- Task: carry current from a plate strap up through the lid of a lead-acid cell to a threaded brass insert.
- Datum: top of the strap, z = 0.
- Strap: cast lead alloy, 17 mm thick and about 40 mm wide at its top; plate lugs end at z = -11. The post must fuse with it.
- Insert: shank 18 mm in diameter from z = 62 to 104, with two grooves 1.5 mm deep. Its head sits on z = 104.
- A plastic sleeve, moulded on afterwards, covers z = 54 to 104. It is 30 mm in diameter where two O-rings seal on it. Acid must not creep up beneath it.
- The lid's underside is at z = 67.6, with a 31 mm hole. The post rises by up to 10 mm in service.
- 49 A steady, 4.5 kA for one second.
- 40,000 a year.

The post must fuse with a lead strap and grip a brass insert, so it is gravity die cast in lead with 3% antimony round the insert. Two jaws form the grooves, and nothing is machined.

Under the sleeve the core is 26 mm in diameter, which leaves 2 mm of plastic. Five grooves, 4 mm wide and 1 mm deep, anchor the sleeve and lengthen the path for creeping acid by about 6 mm. At their 24 mm root the solid lead has 452 mm². A short of 4.5 kA is 10 A/mm² there and warms it by about 16 K in a second.

Below the sleeve the post widens to 33.4 mm and on to 34.5 mm at the strap, with 0.6° of draft. This thicker foot starts at z = 54, 13.6 mm below the lid, so the rise of 10 mm is free. The last 6 mm go into the strap with 3° of draft and stay 5 mm clear of the lugs.

The model, in CadQuery:

```python
"""Post. Under the sleeve, a maze of grooves anchors the plastic and lengthens the way that acid must creep.

The model's z = 0 is the top of the post, at z = 104 of the brief; STRAP_Z and POST_TOP are heights above the cell's base."""

from math import radians, tan
import cadquery as cq

CAST_DRAFT = 3
EDGE = 0.5
LEAD_IN = 1.5
STRAP_Z = 365
STRAP_H = 17
POST_DIP = 6
POST_TOP = 486
POST_FOOT_D = 34.5
POST_DRAFT = 0.6
POST_NOSE = 2
POST_H = POST_TOP - STRAP_Z - STRAP_H
SLEEVE_L, CORE_D, MAZE_Z, MAZE_W, MAZE_DEPTH = 50, 26, (-45, -37, -29, -21, -13), 4, 1  # the post can rise by 13
INSERT_D, INSERT_L, GROOVES, GROOVE_W, GROOVE_D = 18, 42, (22, 30), 3.15, 15


def lean(height, angle):
    return height * tan(radians(angle))


def insert_shank():
    """(radius, z) up the part of the insert that the post is cast round."""
    r, g = INSERT_D / 2, GROOVE_D / 2
    grooves = [p for z in GROOVES[::-1] for p in ((r, -z - GROOVE_W), (g, -z - GROOVE_W), (g, -z), (r, -z))]
    return [(0, -INSERT_L), (r, -INSERT_L), *grooves, (r, 0)]


foot, core, root, flank = POST_FOOT_D / 2, CORE_D / 2, CORE_D / 2 - MAZE_DEPTH, MAZE_DEPTH / 2
maze = [p for z in MAZE_Z[::-1] for p in ((core, z + MAZE_W), (root, z + MAZE_W - flank), (root, z + flank), (core, z))]

outline = [*insert_shank(), (core - LEAD_IN, 0), (core, -2 * POST_NOSE), *maze, (core, EDGE - SLEEVE_L),
           (foot - lean(POST_H - SLEEVE_L, POST_DRAFT), -SLEEVE_L), (foot, -POST_H),
           (foot - lean(POST_DIP, CAST_DRAFT), -POST_H - POST_DIP), (0, -POST_H - POST_DIP)]

result = cq.Workplane("XZ").polyline(outline).close().revolve(360, (0, 0, 0), (0, 1, 0))
```
